In a tray-forming die, a plunger pushes a carton down between two plates that fold its long walls up. Below those plates the walls would spring open again. Your part keeps them upright down to the gluing station.

Heights are from the floor and distances from the die's centre plane. The carton's wall is at 80 mm, the folding plate's face at 80.2, and its lower edge at height 1005. Behind it a bar's face stands at 100.2, from 975 upward, with clearance holes for M6 at heights 983 and 997. At the end of the stroke the carton's rim is at 910 and its floor at 860; it must then drop away freely. Allow 20 N of outward push. The board mustn't catch on any step. Two per side, 24 a year.

The hard part is that the same face must hold the wall and then let it go. So the profile never puts a step in the carton's way. At the top the face starts 1.5 mm behind the folding plate and leads in to 0.4 mm over 10 mm of height, so no edge catches the board. It runs straight down to 922, then slopes back another 3 mm by 912. The rim stops at 910, so the finished tray touches nothing.

All of that is one flat outline, so I laser cut it from 15 mm S235 plate. The upper end is almost 20 mm deep and reaches back to the bar, with two M6 threads in its back. Below the bar it thins to 13 mm, and to 10 mm where the face is cut back, and ends at 870.

With 20 N at the tip, 85 mm below the neck, the 15 x 13 mm section there sees 4 MPa. The cut edges are tumbled, then the finger is blackened.

The model, in CadQuery:

```python
"""Die finger. Holds a long wall on the way down to the presses.
Origin: at height 870, in the folding plate's face, 80.2 from the die's centre plane; y points toward the bar."""

import cadquery as cq

PITCH = {3: 0.5, 4: 0.7, 5: 0.8, 6: 1, 8: 1.25, 10: 1.5, 16: 2}
CORE = {3: 2.5, 4: 3.3, 5: 4.2, 6: 5, 8: 6.8, 10: 8.5, 16: 14}
BED_Z = 975
WALL_T = 20
WALL_Z = (1005, 1078)
FINGER_W = 15
FINGER_T = 10
FINGER_Z = 870
FINGER_HOLES_Z = (983, 997)
FINGER_SETBACK, FINGER_LEAD = 0.4, (1.5, 10)  # behind the wall plate, so that no step catches a tray
FINGER_RELIEF, FINGER_RELIEF_Z = 3, (912, 922)  # the stripped tray falls free


def less(values, datum):
    return [v - datum for v in values]


def tapped(m, depth):
    """Blind thread from the origin along -y; the tap drill goes three pitches deeper and ends in its point."""
    core, drill = CORE[m], depth + 3 * PITCH[m]
    return (
        cq.Workplane("XY")
        .polyline([
            (0, 0),
            (m / 2, 0),
            (m / 2, -depth),
            (core / 2, -depth),
            (core / 2, -drill),
            (0, -drill - 0.3 * core),
        ])
        .close()
        .revolve(360, (0, 0), (0, 1))
    )


top, neck, (low, high) = WALL_Z[0] - FINGER_Z, BED_Z - FINGER_Z, less(FINGER_RELIEF_Z, FINGER_Z)
relieved = FINGER_SETBACK + FINGER_RELIEF
face = [(FINGER_LEAD[0], top), (FINGER_SETBACK, top - FINGER_LEAD[1]), (FINGER_SETBACK, high), (relieved, low), (relieved, 0)]
back = [(relieved + FINGER_T, 0), (relieved + FINGER_T, neck - 20), (WALL_T, neck), (WALL_T, top)]

part = cq.Workplane("YZ").workplane(offset=-FINGER_W / 2).polyline(face + back).close().extrude(FINGER_W)
for z in less(FINGER_HOLES_Z, FINGER_Z):
    part = part.cut(tapped(6, 12).translate((0, WALL_T, z)))

result = part
```
